- This is the middle housing of a 3.5 kW servo motor. It holds the stator, takes its heat away and joins two end brackets.
- Datum: front joint face, z = 0; rear joint face at z = 96.
- Stator: steel, 166 diameter, z = 16 to 92, put in from the rear. It must not turn under 50.1 N m with everything at 100 °C.
- Front bracket: spigot 163.94 × 3.5. Rear bracket: spigot 166.94 × 3.5. Each has a 1.5 mm O-ring round it.
- M8 tie bolts at both ends, four on a 184 circle from 30°, reaching 16 mm in.
- M12 mounting screws on a 200 circle at 45° are tightened from behind, past the outside.
- Hoisting: M8 eye bolts to DIN 580 or JIS B 1168; the motor weighs 19 kg.
- Room: 176 square. Coolant spray.
- 12,000 a year.

Outside, the section is the same from end to end, so it is extruded in 6063-T6, sawn and bored. Four lands stand on a round tube. The corners between them are cut back to the tube, which gives the M12 screws 12.7 mm of clear radius.

The stator is shrunk in with 0.25 mm. Aluminium outgrows steel by 166 × 80 × 12·10⁻⁶ = 0.16 at 100 °C; the 0.09 left holds about 1,000 N m, so there is no key. A shoulder at z = 16 sets the depth. The fit stretches both end registers, so 164 and 167 are finished once the frame is cold.

O-ring steps are 2.1 wide and 1.15 deep. The rear one leaves 1.6 mm of wall outside it.

The eye-bolt holes enter the recess walls at z = 63, between the ends of the tie-bolt threads. Their floors are flat, because only 1.0 mm is left to the nearest top groove, and a drill's point would use up nearly all of it.

CAD program (build123d, mm):

```python
"""Frame."""

import math
from build123d import *

PITCH = {2.5: 0.45, 3: 0.5, 4: 0.7, 5: 0.8, 8: 1.25}
TAP_DRILL = {2.5: 2.05, 3: 2.5, 4: 3.3, 5: 4.2, 8: 6.8}
DRILL_POINT = 140
GLAND_W = 2.1
GLAND_DEEP = 1.15
FLANGE_T = 18
BOLT_PCD, BOLT_ANGLE = 184, 30
FRAME, FRAME_L, SHOULDER, FRAME_EDGE_R = 175, 96, 58, 2
TOP_GROOVES, TOP_GROOVE_W = (13, 21, 29, 37), 5
SIDE_GROOVE_AT, SIDE_GROOVE_W, SIDE_GROOVE_DEEP = 36, 10.5, 5
GROOVE_R = 0.4
FRONT_REGISTER_D, REAR_REGISTER_D = 164, 167  # with the stator in
BOLT_THREAD = 20
EYE_THREAD, EYE_DEEP = 15.5, 17.5  # M8 eye bolts DIN 580 (shank 13) and JIS B 1168 (shank 15) seat on their collars
EYE_AT, EYE_MOUTH_D = 63, 9.4
EYE_HEIGHT = 77
STATOR_D = 166
STATOR_GRIP = 0.25  # shrink fit: 0.09 is left with the frame at 100 C, which holds 1000 N m; it lasts to 140 C
SHEET_T, SHEETS = 0.5, 152
STACK_L, STACK_Z = SHEET_T * SHEETS, 34  # stacked to height, +0.1 / -0.5 at the welded rim, so that the rear spigot stays clear: sheets are left out or added to suit


def tan(angle):
    return math.tan(math.radians(angle))


def polar(radius, angle):
    return radius * math.cos(math.radians(angle)), radius * math.sin(math.radians(angle))


def circle_of(diameter, first, count=4):
    return [polar(diameter / 2, first + 360 / count * k) for k in range(count)]


def half_section(*points):
    """A closed outline of (radius, z), to be revolved about z. A third figure rounds that corner."""
    with BuildSketch(Plane.XZ) as section:
        with BuildLine():
            Polyline(*[point[:2] for point in points], close=True)
        make_face()
        for r, z, radius in (point for point in points if len(point) == 3):
            fillet(section.vertices().sort_by_distance((r, z, 0))[0], radius)
    return section.sketch


def drill_depth(d, thread):
    return thread + 3 * PITCH[d]


def drilled(d, deep):
    """A blind hole, from z = 0 down."""
    with BuildPart() as hole:
        revolve(half_section((0, 0), (d / 2, 0), (d / 2, -deep), (0, -deep - d / 2 / tan(DRILL_POINT / 2))), Axis.Z)
    return hole.part


def tapped(d, thread):
    """A blind tapped hole, from z = 0 down."""
    with BuildPart() as hole:
        add(drilled(TAP_DRILL[d], drill_depth(d, thread)))
        Cylinder(d / 2, thread, align=(Align.CENTER, Align.CENTER, Align.MAX))
    return hole.part


def facing_down(points, z):
    return [Location((x, y, z), (180, 0, 0)) for x, y in points]


def facing_up(points, z):
    return [Location((x, y, z)) for x, y in points]


BOLTS = circle_of(BOLT_PCD, BOLT_ANGLE)


def frame_outline():
    """The outside of the extruded section: four lands on a round tube, grooved down to the tube."""
    with BuildSketch() as gaps:
        with GridLocations(FRAME + 2 * SHOULDER, FRAME + 2 * SHOULDER, 2, 2):
            Rectangle(FRAME, FRAME)
        with Locations([(side * x, FRAME / 2) for x in TOP_GROOVES for side in (-1, 1)]):
            Rectangle(TOP_GROOVE_W, FRAME / 4)
        Circle(FRAME / 2 - 0.3, mode=Mode.SUBTRACT)
        with GridLocations(FRAME, 2 * SIDE_GROOVE_AT, 2, 2):
            Rectangle(2 * SIDE_GROOVE_DEEP, SIDE_GROOVE_W)
    with BuildSketch() as outline:
        Rectangle(FRAME, FRAME)
        add(gaps.sketch, mode=Mode.SUBTRACT)
        fillet([v for v in outline.vertices() if min(abs(v.X), abs(v.Y)) > SHOULDER - 1], FRAME_EDGE_R)
        fillet([v for v in outline.vertices() if min(abs(v.X), abs(v.Y)) < SHOULDER - 2 * FRAME_EDGE_R], GROOVE_R)
    return outline.sketch


EYE_HOLES = [Location(Plane((side * SHOULDER, -side * EYE_HEIGHT, EYE_AT), z_dir=(side, 0, 0))) for side in (-1, 1)]


def eye_hole():
    """M8, countersunk. Its floor is flat, since a drill's point would leave only 0.2 to the nearest groove."""
    mouth, crest, core = EYE_MOUTH_D / 2, 8 / 2, TAP_DRILL[8] / 2
    with BuildPart() as hole:
        revolve(half_section((0, 0), (mouth, 0), (crest, crest - mouth), (crest, -EYE_THREAD), (core, -EYE_THREAD), (core, -EYE_DEEP), (0, -EYE_DEEP)), Axis.Z)
    return hole.part


front, seat, rear = FRONT_REGISTER_D / 2, (STATOR_D - STATOR_GRIP) / 2, REAR_REGISTER_D / 2
stack, step = STACK_Z - FLANGE_T, STACK_Z + STACK_L - FLANGE_T + 1
with BuildPart() as frame:
    extrude(frame_outline(), amount=FRAME_L)
    # both registers, the stator's seat with its shoulder, and the O-rings' steps
    revolve(half_section((0, 0), (front + GLAND_W, 0), (front + GLAND_W, GLAND_DEEP), (front + 0.3, GLAND_DEEP), (front, GLAND_DEEP + 0.3), (front, stack),
                         (seat, stack), (seat, step - 1), (rear, step), (rear, FRAME_L - GLAND_DEEP - 0.3), (rear + 0.3, FRAME_L - GLAND_DEEP),
                         (rear + GLAND_W, FRAME_L - GLAND_DEEP), (rear + GLAND_W, FRAME_L), (0, FRAME_L)), Axis.Z, mode=Mode.SUBTRACT)
    with Locations(facing_up(BOLTS, FRAME_L) + facing_down(BOLTS, 0)):
        add(tapped(8, BOLT_THREAD), mode=Mode.SUBTRACT)
    with Locations(EYE_HOLES):  # for eye bolts
        add(eye_hole(), mode=Mode.SUBTRACT)

result = frame.part
```
